- Guides a solenoid's armature, passes flux into it from the coil, and forms the outer length of the pressure tube.
- Datum: the inner end. There it enters a stainless sleeve's socket, 4 mm deep: 19.5 mm wide at the bottom, widening over 2 mm to 20.5 mm. This joint must hold pressure for good.
- At 27 mm a plug closes it for good. The plug has a 17.95 mm spigot, 3 mm long, and a 23 mm collar whose edge is bevelled by 0.5 mm.
- The armature is 17.9 mm across.
- The coil's bore is 23.2 mm.
- Oil at 160 bar; a coil nut adds 1 kN of pull on the plug.
- Damp workshop air outside. 20,000 a year.

Flux has to pass through this wall into the armature, so the tube is mild steel. It is an unleaded grade, because one end is brazed and the other welded.

An 18 mm bore gives the armature 0.05 mm all round. A 23 mm outside gives the coil 0.1 mm. The wall is then 2.5 mm, with about 67 MPa of hoop stress at 160 bar.

The inner end copies the socket's cone and cylinder, 0.06 mm smaller across, as the braze gap. The outer edge is bevelled by 0.5 mm. With the plug's own bevel it forms a vee that sinks the weld bead, so the coil still slides over it. The weld then has 126 mm² for 4.1 kN of pressure and 1 kN from the nut: about 40 MPa.

It is turned from tube, bored and honed with the sleeve after brazing, and zinc plated outside after welding.

The part in OpenSCAD (millimetres):

```openscad
// Guide tube.

$fn = 96;

STROKE = 3.2;
FREE_TRAVEL = 0.5;
TUBE_D = 23;
TUBE_BORE = 18;
LAP_D = 20.5;
LAP_L = 4;
BRAZE_GAP = 0.06;
LAP_TIP_D = 19.5;  // the lap ends in a cone, like its socket
LAP_TIP_L = 2;
POLE_L = 20;
CUP_L = 2.8;
SLEEVE_AT = POLE_L + CUP_L - LAP_L;
SLEEVE_L = 13;
GUIDE_AT = SLEEVE_AT + SLEEVE_L - LAP_L;
SHIM_T = 0.1;
ARMATURE_L = 28;
ARMATURE_AT = POLE_L + STROKE + SHIM_T;
OVERRIDE_AT = ARMATURE_AT + ARMATURE_L + FREE_TRAVEL;
TUBE_PLUG_AT = OVERRIDE_AT;
SPIGOT_L = 3;
WELD_EDGE = 0.5;
GUIDE_L = TUBE_PLUG_AT + SPIGOT_L - GUIDE_AT;


// Half section of a round piece about z, from [diameter, z] corners.
module section(points) {
    polygon([for (p = points) [p[0] / 2, p[1]]]);
}


module tube() {
    rotate_extrude()
        section([
            [TUBE_BORE, 0],
            [LAP_TIP_D - BRAZE_GAP, 0],
            [LAP_D - BRAZE_GAP, LAP_TIP_L],
            [LAP_D - BRAZE_GAP, LAP_L],
            [TUBE_D, LAP_L],
            [TUBE_D, GUIDE_L - WELD_EDGE],
            [TUBE_D - 2 * WELD_EDGE, GUIDE_L],
            [TUBE_BORE, GUIDE_L]
        ]);
}

tube();
```
